A live brass terminal, 350 A at 32 V, has to stand on the earthed back of a robot's elbow without touching it. Design what goes between; 1,500 a year.

The origin is the hollow roll axis; u and v lie in the housing's rear face, with v 30° off upright. The housing has M5 threads at (26.9, 26.9) and (-36.7, -9.8). The terminal covers u = ±15, v = -6 to 48, with M4 threads at (±9, 42) that face the housing. The torch cable's stud comes out of the hollow axis into the terminal at (0, 8). Its collar, 20 × 17 mm, must not turn when its nut is tightened to 12 N m. The wrist's leads, a bundle 12 mm thick, pass out of the same hollow below v = -9.

The welding cable's lug holds the cable 30.2 mm from the terminal's seat. A clip at (-43, 51.3) takes the cable's pull, about 0.4 kg of it hanging free. The clip stands on a 20 mm hexagonal post, 8 mm across flats, and holds the cable 12.3 mm above that. Spatter and dust are about.

The part must insulate, stay stiff and stand some heat, so I mill it from 8 mm phenolic laminate.

The terminal's screws are live, and their heads face the housing. They sit in 8.5 mm pockets, 5 mm deep, so 2.8 mm is left between each M4 button head and the housing. The 3 mm floor takes the clamping. But the pockets reach 47.2 mm from the axis, and the housing's flat face ends at about 45 mm. Left empty, each pocket would stand open by some 2 mm, and metal dust could bridge the 2.8 mm to earth. So once the screws are tight, I have both pockets filled flush with neutral-cure silicone of the alkoxy kind, which doesn't attack the brass as the oxime kind can. It cures before the plate goes on the housing, and has to be cut out if the terminal is ever to come off the plate. The housing's own screws pass through 5.5 mm holes beside the terminal, more than 7 mm from it at their heads.

A window of 20.3 × 17.3 mm fits round the stud's collar and keeps it from turning.

Post and clip would hold the cable at 20 + 12.3 = 32.3 mm, but the lug wants 30.2. The post therefore stands in a recess 2.1 mm deep, and the cable runs straight into its lug.

The outline reaches only as far as these fixings need, with an arm out to the clip.

The model, in build123d:

```python
"""Terminal plate. The terminal stands on z = 0, and the housing's rear face lies on z = 8."""

import math
from collections import namedtuple
from build123d import *

Flat = namedtuple("Flat", "face outline level stock")
Bore = namedtuple("Bore", "face at d top floor cored lead boss", defaults=(0, 0, 0))  # a boss is left standing in its middle
Notch = namedtuple("Notch", "face start end top floor")
Holes = namedtuple("Holes", "face at d top depth pitch through", defaults=(0, True))
CLEAR = {3: 3.4, 4: 4.5, 5: 5.5, 6: 6.6, 8: 9, 10: 11, 16: 18}
DRILL_POINT = 140
NOTCH_WIDTH = 4


def polar(r, angle, about=(0, 0)):
    return about[0] + r * math.cos(math.radians(angle)), about[1] + r * math.sin(math.radians(angle))


def grid(us, vs):
    return [(u, v) for u in us for v in vs]


def oblong(u0, u1, v0, v1, r):
    return [(u0 + r, v0 + r, r), (u1 - r, v0 + r, r), (u1 - r, v1 - r, r), (u0 + r, v1 - r, r)]


def corners(*points):
    """The outline of a polygon (u, v, corner radius)."""
    out = []
    for before, (u, v, r), after in zip(points[-1:] + points[:-1], points, points[1:] + points[:1]):
        a, b = (Vector(p[0] - u, p[1] - v).normalized() for p in (before, after))
        centre = Vector(u, v) + (a + b) * (r / abs(a.cross(b).Z) if r else 0)
        out.append((centre.X, centre.Y, math.copysign(r, b.cross(a).Z)))
    return out


def clip_reach(d):
    """From a P-clip's screw to the middle of its bundle."""
    return d / 2 + CLIP_BAND + 5


CLIP_BAND = 2.3
TERMINAL_TILT = 30  # about the roll axis: the welding cable leaves upward, and has room to bend where the upper arm passes it
TERMINAL_SPOTS, TERMINAL_PLATE_SPOTS = ([polar(38, a + turn) for a in (15, 165)] for turn in (0, TERMINAL_TILT))
TERMINAL_PLATE = corners((-44, -18, 7), (-29, -18, 6), (-24, -8, 8), (14, -8, 4), (36, 20, 10), (36, 34, 10), (20, 52, 10), (-52, 61, 9))
TERMINAL_PLATE_T = 8
TERMINAL_T = 24
TERMINAL_SCREWS = grid((-9, 9), [42])
TORCH_CABLE_AT = (0, 8)
LUG_AT = (0, 34)
STUD_COLLAR = oblong(-10, 10, -8.5, 8.5, 4)
BOOT_SLEEVE = 49
CLIP_POST, WELD_CLIP_D = 20, 20
WELD_CLIP_AT = (6 - BOOT_SLEEVE, LUG_AT[1] + clip_reach(WELD_CLIP_D))  # the terminal's rubber boot has a sleeve along the cable; a clip squeezes its end onto the cable, and takes the cable's pull and bending off the lug
Lug = namedtuple("Lug", "hole width palm reach tube bore barrel")  # the reach runs from the hole to the barrel's mouth
WELDING_LUG = Lug(10.5, 18.5, 2.6, 36.75, 12.4, 9.8, 18)
POST_SEAT = CLIP_POST + WELD_CLIP_D / 2 + CLIP_BAND - TERMINAL_T - WELDING_LUG.tube / 2  # its depth puts the clip in line with the lug
TERMINAL_PLATE_CUTS = {
    "housing holes": Holes("+Z", TERMINAL_PLATE_SPOTS, CLEAR[5], TERMINAL_PLATE_T, TERMINAL_PLATE_T),
    "terminal holes": Holes("+Z", TERMINAL_SCREWS, CLEAR[4], TERMINAL_PLATE_T, TERMINAL_PLATE_T),
    "screw seats": Bore("+Z", TERMINAL_SCREWS, 8.5, TERMINAL_PLATE_T, 3),  # filled flush with neutral-cure silicone over the live heads
    "clip hole": Holes("+Z", [WELD_CLIP_AT], CLEAR[5], TERMINAL_PLATE_T, TERMINAL_PLATE_T),
    "post seat": Bore("-Z", [WELD_CLIP_AT], 10, 0, POST_SEAT),
    "collar window": Flat("+Z", [(u + TORCH_CABLE_AT[0], v + TORCH_CABLE_AT[1], r + 0.15) for u, v, r in STUD_COLLAR], -0.3, TERMINAL_PLATE_T),
}


def direction(face):
    return Vector(*[(face[1] == a) * (1 if face[0] == "+" else -1) for a in "XYZ"])


def point(face, spot, level):
    xyz = list(spot[:2])
    xyz.insert("XYZ".index(face[-1]), level)
    return Vector(*xyz)


def seat(face, spot=(0, 0), level=0, spin=0):
    """A place on a face, with z looking out of it."""
    return Plane(point(face, spot, level), (0, 1, 0) if face[1] == "X" else (1, 0, 0), direction(face)).location * Rot(0, 0, spin)


def arcs(outline, inset=0):
    """Start, middle, end and radius of each bend of an outline."""
    rings = [(Vector(u, v), r - inset) for u, v, r in outline]
    normals = [math.atan2((b - a).Y, (b - a).X) - math.acos((ra - rb) / (b - a).length) for (a, ra), (b, rb) in zip(rings, rings[1:] + rings[:1])]
    out = []
    for (centre, r), before, after in zip(rings, normals[-1:] + normals[:-1], normals):
        turn = (after - before) % math.tau if r > 0 else -((before - after) % math.tau)
        out.append((*[polar(r, math.degrees(before + turn * f), tuple(centre)) for f in (0, 0.5, 1)], r))
    return out


def rim(outline, axis="Z", level=0, inset=0):
    if len(outline) == 1:
        return Wire.make_circle(outline[0][2] - inset, Plane(seat("+" + axis, outline[0], level, 250)))
    bends, edges = [(*[point(axis, p, level) for p in bend[:3]], bend[3]) for bend in arcs(outline, inset)], []
    for (start, middle, end, r), following in zip(bends, bends[1:] + bends[:1]):
        if abs(r) > 1e-6:
            edges.append(Edge.make_three_point_arc(start, middle, end))
        edges.append(Edge.make_line(end, following[0]))
    return Wire(edges)


def sketch(outline, axis="Z", level=0, inset=0):
    return Face(rim(outline, axis, level, inset))


def prism(outline, axis, start, end, inset=0):
    return Solid.extrude(sketch(outline, axis, start, inset), direction("+" + axis) * (end - start))


def broken(section):
    """A section with its chamfers drawn out."""
    out = []
    for before, p, after in zip(section[-1:] + section[:-1], section, section[1:] + section[:1]):
        here = Vector(*p[:2])
        out += [tuple(here + (Vector(*q[:2]) - here).normalized() * p[2])[:2] for q in (before, after)] if len(p) > 2 else [p]
    return out


def half_section(section):
    return Face(Wire.make_polygon([(r, 0, z) for r, z in broken(section)]))


def round_body(section, face="+Z", spot=(0, 0), level=0):
    return Solid.revolve(half_section(section), 360, Axis.Z).moved(seat(face, spot, level, 250))


def drill_depth(holes):
    """How deep the drill's full diameter goes."""
    if holes.through:
        return holes.depth + 0.5 + 3.5 * holes.pitch
    return holes.depth + 2 * holes.pitch


def cuts(*features):
    """What the machines take away for these flats, notches, bores and holes."""
    out = []
    for f in features:
        way = 1 if f.face[0] == "+" else -1
        if isinstance(f, Flat):
            out.append(prism(f.outline, f.face[1], f.level, f.level + way * (f.stock + 0.5)))
            continue
        if isinstance(f, Notch):
            out.append(prism([(*end, NOTCH_WIDTH / 2) for end in (f.start, f.end)], f.face[1], f.floor, f.top + way * 0.5))
            continue
        r = f.d / 2
        if isinstance(f, Bore):
            depth = abs(f.top - f.floor)
            section = [(f.boss / 2, 0), (f.boss / 2, -depth), (r, -depth)] + ([(r, -f.lead), (r + f.lead, 0)] if f.lead else [(r, 0)])
        else:
            core, depth, thread = r - f.pitch / 2, drill_depth(f), f.depth + 2 * f.pitch * f.through
            section = [(0, 0), (0, -depth - core / math.tan(math.radians(DRILL_POINT / 2))), (core, -depth)] + [(core, -thread), (r, -thread)] * bool(f.pitch) + [(r, 0)]
        out += [round_body(section, f.face, spot, f.top) for spot in f.at]
    return out


outline = TERMINAL_PLATE
thickness = TERMINAL_PLATE_T
features = TERMINAL_PLATE_CUTS

with BuildPart() as piece:
    extrude(sketch(outline), amount=thickness)
    add(cuts(*features.values()), mode=Mode.SUBTRACT)

result = piece.part
```
